Where a prosthetic hand's pull cable leaves through the wrist, it needs a guide.

- The wrist plate is aluminium, 5 mm thick here, with a 4.5 mm hole. The guide must stay in it without a nut.
- The cable is 1.6 mm with a PTFE coat, and pulls 150 N.
- Outside the hand, a plastic sheath of 2.5 mm with a 2 mm bore must end in the guide. It only protects the cable and carries no thrust.
- Inside, the cable runs to a swinging lever and may leave up to 27° off the hole's axis. The coat must not be cut.
- The lever's tip comes within 4.4 mm of the plate's inner face.
- Volume: 30 a year.

I press a headed brass bush in from the inside, so the head takes any inward lean and the cable's pull toward the wrist seats it. The shank is 4.53 mm in a 4.5 hole.

The head is 6.5 mm across and stands 3 mm proud, which leaves 1.4 before the lever's tip. Its mouth is a polished bell: a 6 mm radius that runs from the 2 mm bore, level with the plate's inner face, to 3.6 mm across at the head's face. The bell ends at 30°, so a cable at 27° leaves it before the rim. A plain 45° cone would clear the rim too, but the cable would bend over the edge at its throat. At 150 N and 27° the coat would be pressed on that edge with 2 × 150 × sin 13.5° = 70 N, which can cut it. The bell spreads this force over 2.8 mm of the cable's length. The wear on the coat still needs a test.

From the outer end, a 2.55 mm seat runs 4 mm deep for the sheath, which is glued in. The seat ends on a shoulder at the 2 mm bore, so cable and sheath have one continuous passage.

Brass turns cleanly and is kind to the coat. Every surface is round about one axis, so a lathe makes it all.

CAD program (build123d, mm):

```python
"""Cable bush."""

from build123d import *

PRESS = 0.03  # interference on the shank's diameter; the shank is knurled too, which isn't drawn
CABLE_BUSH, BUSH_FACE = (4.5, 6.5, 2), 8  # shank, head, bore; the head's face, from the plate's outer face
BELL_R = 6  # the mouth's radius, over which the cable bends; polished
SHEATH_SEAT = (2.55, 4)
WRIST_FLOOR = 5


def bell(z):
    """A point of the mouth's half section, (radius, z). It leaves the bore at z = 0 without an edge."""
    return CABLE_BUSH[2] / 2 + BELL_R - (BELL_R ** 2 - z ** 2) ** 0.5, z


r, head, bore = ((d + over) / 2 for d, over in zip(CABLE_BUSH, (PRESS, 0, 0)))
seat, floor, high = SHEATH_SEAT[0] / 2, SHEATH_SEAT[1] - WRIST_FLOOR, BUSH_FACE - WRIST_FLOOR

# Turned about Z from its half section, (radius, z)
with BuildPart() as bush:
    with BuildSketch(Plane.XZ):
        with BuildLine():
            Polyline(bell(0), (bore, floor), (seat, floor), (seat, -WRIST_FLOOR), (r - 0.3, -WRIST_FLOOR), (r, 0.3 - WRIST_FLOOR), (r, 0), (head, 0), (head, high),
                     bell(high))
            ThreePointArc(bell(high), bell(high / 2), bell(0))
        make_face()
    revolve(axis=Axis.Z)

result = bush.part
```
